This is the body of an outdoor 15 kV fuse cutout. It carries live metal at both ends and is held by an earthed fitting at its middle.

Heights are from its foot, and x is measured from its axis toward the back.
- Two forged end inserts enter from the front, with top faces at 19.5 and 349.5 mm. Each is 10 mm thick, and its buried end is 22 mm wide with a 15 mm waist and reaches x = 19.
- The centre insert enters from the back at 174 mm. It is an 18 mm rod with a buried paddle 25 wide and 9 thick, reaching x = -5.
- All three are cemented in a jig, with at least 2 mm of cement above and below. They may neither turn nor pull out.
- Creepage from each end insert to the centre insert: 240 mm or more.
- Bending about the middle: 26 Nm when the fuse is pushed shut, and an estimated 60 Nm for an instant when the falling fuse holder is stopped.
- Rain, sleet and sun for thirty years.
- Fired length varies 3 mm either way. 40,000 a year.

Glazed porcelain stands the weather and insulates. It is turned green from an extruded pug, and the pockets are cut before firing.

Bending hardly matters: 60 Nm on a 60 mm core gives 60,000 / 21,200 = 2.8 MPa. Creepage decides the outline. Five sheds a side, 94 mm across at a pitch of 18.5, give about 42 mm each, and with the band and end about 270 mm. All roots and rims are rounded.

The pockets are oval, so the cement cannot turn, and have a 2 mm undercut in each side, so it cannot pull out. The end pockets are 17 mm high for a 10 mm insert. That leaves 3.5 mm above and below, and still 2 mm when a body 3 mm off length shifts each end by 1.5, though only about 1.3 mm at the insert's rounded edges. An open notch leads in to each end pocket, which starts where the wall is full. Round the centre pocket the body swells to an 80 mm band.

CAD program (CadQuery, mm):

```python
"""Insulator."""

import math

import cadquery as cq

HEIGHT, CORE_R, SHED_R, BAND_R = 361, 30, 47, 40
SHEDS, SHED_PITCH, LOWER_SHED_Z, UPPER_SHED_Z = 5, 18.5, 62, 218.5
LOWER_INSERT_Z, CENTRE_INSERT_Z, UPPER_INSERT_Z = 19.5, 174, 349.5  # top face, axis, top face
END_POCKET, END_MOUTH_X, END_FILL = (30, 17), -20, 42
CENTRE_POCKET, CENTRE_FLOOR_X, CENTRE_FILL = (32, 24), -8, 44
POCKET_KEY = (2, 10)  # depth and length of the undercut in each side of a pocket
INSERT_T = 10


def outline(corners):
    """A closed profile through corners, rounded where they have a radius; the first is sharp."""
    points = [cq.Vector(*c[:2]) for c in corners]
    profile = cq.Workplane("XZ").moveTo(*corners[0])
    for i in range(1, len(corners)):
        point = points[i]
        if len(corners[i]) == 2:
            profile = profile.lineTo(point.x, point.y)
            continue
        radius = corners[i][2]
        back = (points[i - 1] - point).normalized()
        ahead = (points[(i + 1) % len(points)] - point).normalized()
        half = back.getAngle(ahead) / 2
        start = point + back * (radius / math.tan(half))
        end = point + ahead * (radius / math.tan(half))
        middle = point + (back + ahead).normalized() * (radius / math.sin(half) - radius)
        profile = profile.lineTo(start.x, start.y).threePointArc((middle.x, middle.y), (end.x, end.y))
    return profile.close()


def sheds(first):
    """The corners of one bank of sheds."""
    shed = [(CORE_R, -4.5, 2.5), (SHED_R, -3, 2.5), (SHED_R, 2.5, 4), (CORE_R, 9.5, 3)]
    return [(r, first + n * SHED_PITCH + z, radius) for n in range(SHEDS) for r, z, radius in shed]


def pocket(size, start, length, z):
    """What the cement fills, along x: oval against turning, and undercut against pulling out."""
    (width, height), (key, key_length) = size, POCKET_KEY
    middle = cq.Workplane("YZ", origin=(start + length / 2, 0, z))
    room = middle.slot2D(width, height).extrude(length / 2, both=True)
    undercut = middle.slot2D(width + 2 * key, height).extrude(key_length / 2, both=True)
    return room.union(undercut)


foot = [(0, 0), (34, 0, 4), (35.5, 33, 6), (33.5, 39, 2), (39, 41, 2), (39, 45.5, 3), (CORE_R, 53, 4)]
middle = [(CORE_R, 149, 1.5), (BAND_R, 151, 7), (BAND_R, 206, 5), (CORE_R, 210, 2)]
head = [(38.5, 308, 2), (38.5, 312, 3), (31.5, 322, 4), (37.5, 326, 3), (37.5, 358, 13), (15, HEIGHT, 40), (0, HEIGHT)]

insulator = outline(
    foot + sheds(LOWER_SHED_Z) + middle + sheds(UPPER_SHED_Z) + [(CORE_R, 306.5, 2)] + head
).revolve(360, (0, 0, 0), (0, 1, 0))

# the head is pared back at the upper insert
paring = outline([(-38, 327), (-31, 353, 16), (-14, HEIGHT + 1), (-45, HEIGHT + 1), (-45, 327)])
insulator = insulator.cut(paring.extrude(SHED_R, both=True))

for top, outward in ((LOWER_INSERT_Z, -1), (UPPER_INSERT_Z, 1)):
    z = top - INSERT_T / 2
    insulator = insulator.cut(pocket(END_POCKET, END_MOUTH_X, END_FILL, z))
    # an open notch leads in to where the wall is full
    notch = (
        cq.Workplane(origin=(END_MOUTH_X - SHED_R, 0, z + outward * INSERT_T))
        .box(SHED_R, END_POCKET[0] + 1, END_POCKET[1] + 2 * INSERT_T + 1, centered=(False, True, True))
        .edges("|X")
        .fillet(8)
    )
    insulator = insulator.cut(notch)

insulator = insulator.cut(pocket(CENTRE_POCKET, CENTRE_FLOOR_X, CENTRE_FILL, CENTRE_INSERT_Z))
mouth = (
    cq.Workplane("YZ", origin=(CENTRE_FLOOR_X + CENTRE_FILL, 0, CENTRE_INSERT_Z))
    .slot2D(*CENTRE_POCKET)
    .extrude(SHED_R)
)
insulator = insulator.cut(mouth)

result = insulator
```
